This strap holds the front of an open hand wrap closed between thumb and index finger. Measure along it from its free end. The first 22 mm lies on the back of the hand and carries a hook patch, 17 mm along and 24 mm across. There it turns down over the web through 90 degrees, inside radius 5 mm, on a line skewed by 12 degrees. From about 74 mm on the centre line it turns through 99 degrees, inside radius 7 mm, onto the palm flap, where its last part is sewn down with a box of stitches 15 x 13 mm.

The thumb's root crosses its path between 42 and 70 mm and reaches 18 mm past the centre line from one side. The strap sees up to 10 N and lies against skin. We'll want 30,000 a year.

The web of the thumb is tender and moves constantly, so the strap is 1.5 mm jersey-faced neoprene, die-cut. It folds round radii of 5 and 7 mm without a hard crease.

Both ends are 27 mm wide, which leaves 1.5 mm beside the 24 mm patch and room round the stitched box. The whole strap is 122 mm long, so about 34 mm lies on the palm after the second turn.

A straight strap would run into the thumb. I cut it as a crescent instead: the inner edge steps 21 mm past the centre line, and the outer edge bulges to 34 mm. The band there is 11 to 13 mm wide.

That is its weak place. At 10 N it bears about 0.55 MPa, and neoprene of 1.2 MPa stretches there by nearly half. It holds the wrap closed softly, not firmly, and should be tried on hands.

Nor does it keep off the thumb under pull. The band's middle lies 27.5 mm beside the line between the two ends, and to hold that lever at 10 N it would have to bear 6.5 MPa in bending. It can't: the crescent straightens, closes the 3 mm by which it clears the thumb when slack, and presses its edge on the thumb's root. The trial on hands must show how tight a strap the skin bears there.

The part in CadQuery (millimetres):

```python
"""Palm strap."""

import math
import cadquery as cq

FAR = 400
WRAP_T = 3
BLUE_T = 1.5
HOOK_T = 1.5
# each bend: x, y, heading, angle, radius
INDEX_SIDE, THUMB_SIDE, THUMB_PALM = (52, -21.5, -95, 16, 7), (0, -31, -108, 62, 25), (36, -93, -119, 108, 11)
PALM_STRAP_W, PALM_STRAP_R, TAB_AT, TAB_HEADING, TAB_L, PALM_STRAP_L = 27, 7, (40, -52), -33, 22, 122
WEB_SKEW, WEB_R = 12, 5
CRESCENT_IN, CRESCENT_OUT = [(35, 0, 3), (49, 21, 10), (71, 21, 10), (76, -2, 10)], [(76, 34, 20), (43, 34, 15)]  # the strap curves round the thumb
CRESCENT_FROM = 35
CRESCENT_TO = 97


def allowance(bend, thickness):
    x, y, heading, angle, radius = bend
    return math.radians(abs(angle)) * (radius + thickness / 2)


def start(bend):
    x, y, heading, angle, radius = bend
    return cq.Location((x, y, 0), (0, 0, 1), heading)


def swing(bend, thickness, part=1):
    """Carries the flat beyond a bend, or part of the way through it, to where it lies as worn."""
    x, y, heading, angle, radius = bend
    centre = -radius - thickness if angle > 0 else radius
    turn = cq.Location((0, 0, centre), (0, 1, 0), angle * part) * cq.Location((-allowance(bend, thickness) * part, 0, -centre))
    return start(bend) * turn * start(bend).inverse


def onto(flat, target, radius, thickness):
    """The bend that brings cloth from the plane flat into the plane target."""
    plane = cq.Plane(flat.inverse * target)
    normal = plane.zDir
    angle, heading = math.acos(normal.z), math.atan2(normal.y, normal.x)
    corner = normal.dot(plane.origin) / math.sin(angle)
    at = corner - (radius + thickness) * math.tan(angle / 2)
    return (at * math.cos(heading), at * math.sin(heading), math.degrees(heading), math.degrees(angle), radius)


def pattern(outline):
    """The flat pattern as a face."""
    face = cq.Face.makeFromWires(cq.Wire.makePolygon([cq.Vector(x, y, 0) for x, y, _ in outline], close=True))
    for x, y, radius in outline:
        corner = min(face.Vertices(), key=lambda v: (v.Center() - cq.Vector(x, y, 0)).Length)
        face = face.fillet2D(radius, [corner])
    return face


def zone(bend, begin):
    """The part of the flat pattern further than begin past the start of a bend."""
    corners = [(begin, -FAR, 0), (FAR, -FAR, 0), (FAR, FAR, 0), (begin, FAR, 0)]
    return cq.Face.makeFromWires(cq.Wire.makePolygon([cq.Vector(*c) for c in corners], close=True)).moved(start(bend))


def flats(flat, thickness, at):
    return [cq.Solid.extrudeLinear(face, cq.Vector(0, 0, thickness)).moved(at * cq.Location((0, 0, -thickness)))
            for face in flat.Faces()]


def curve(flat, thickness, bend, at):
    width, sections = allowance(bend, thickness), []
    steps = round(max(3, abs(bend[3]) / 11, width / 2.5))
    for k in range(steps + 1):
        x = width * k / steps
        ruling = cq.Edge.makeLine(cq.Vector(x, -FAR, 0), cq.Vector(x, FAR, 0)).moved(start(bend))
        along = ruling.tangentAt(0)
        ends = sorted((v.Center() for v in ruling.intersect(flat).Vertices()), key=lambda p: p.dot(along))
        down = cq.Vector(0, 0, -thickness)
        corners = [ends[0] + down, ends[-1] + down, ends[-1], ends[0]]
        sections.append(cq.Wire.makePolygon(corners, close=True).moved(at * swing(bend, thickness, k / steps)))
    return cq.Solid.makeLoft(sections)


def drape(flat, thickness, bends):
    """The flats and curves of a pattern, bend after bend."""
    solids, at = [], cq.Location()
    for bend in bends:
        solids += flats(flat.cut(zone(bend, 0)), thickness, at)
        solids.append(curve(flat, thickness, bend, at))
        flat = flat.intersect(zone(bend, allowance(bend, thickness)))
        at = at * swing(bend, thickness)
    return solids + flats(flat, thickness, at)


ON_INDEX = swing(INDEX_SIDE, WRAP_T)
ON_THUMB = ON_INDEX * swing(THUMB_SIDE, WRAP_T)
ON_PALM = ON_THUMB * swing(THUMB_PALM, WRAP_T)
TAB_PART = (start(THUMB_SIDE).inverse * cq.Location((*TAB_AT, 0))).toTuple()[0][0] / allowance(THUMB_SIDE, WRAP_T)
TAB = ON_INDEX * swing(THUMB_SIDE, WRAP_T, TAB_PART) * cq.Location((*TAB_AT, HOOK_T + BLUE_T), (0, 0, 1), TAB_HEADING)
OVER_WEB = (TAB_L, 0, WEB_SKEW, 90, WEB_R)
UNDER_WEB = onto(TAB * swing(OVER_WEB, BLUE_T), ON_PALM * cq.Location((0, 0, BLUE_T)), PALM_STRAP_R, BLUE_T)
TAB_EDGE = PALM_STRAP_W / 2
PALM_STRAP = [(0, -TAB_EDGE, 7), (CRESCENT_FROM, -TAB_EDGE, 0.5), *CRESCENT_IN, (CRESCENT_TO, -TAB_EDGE, 10), (PALM_STRAP_L, -TAB_EDGE, 10), (PALM_STRAP_L, TAB_EDGE, 10),
              (CRESCENT_TO, TAB_EDGE, 10), *CRESCENT_OUT, (CRESCENT_FROM - WEB_R, TAB_EDGE, 2), (0, TAB_EDGE, 7)]

solids = drape(pattern(PALM_STRAP), BLUE_T, [OVER_WEB, UNDER_WEB])

result = cq.Workplane(obj=solids[0].fuse(*solids[1:]).clean())
```
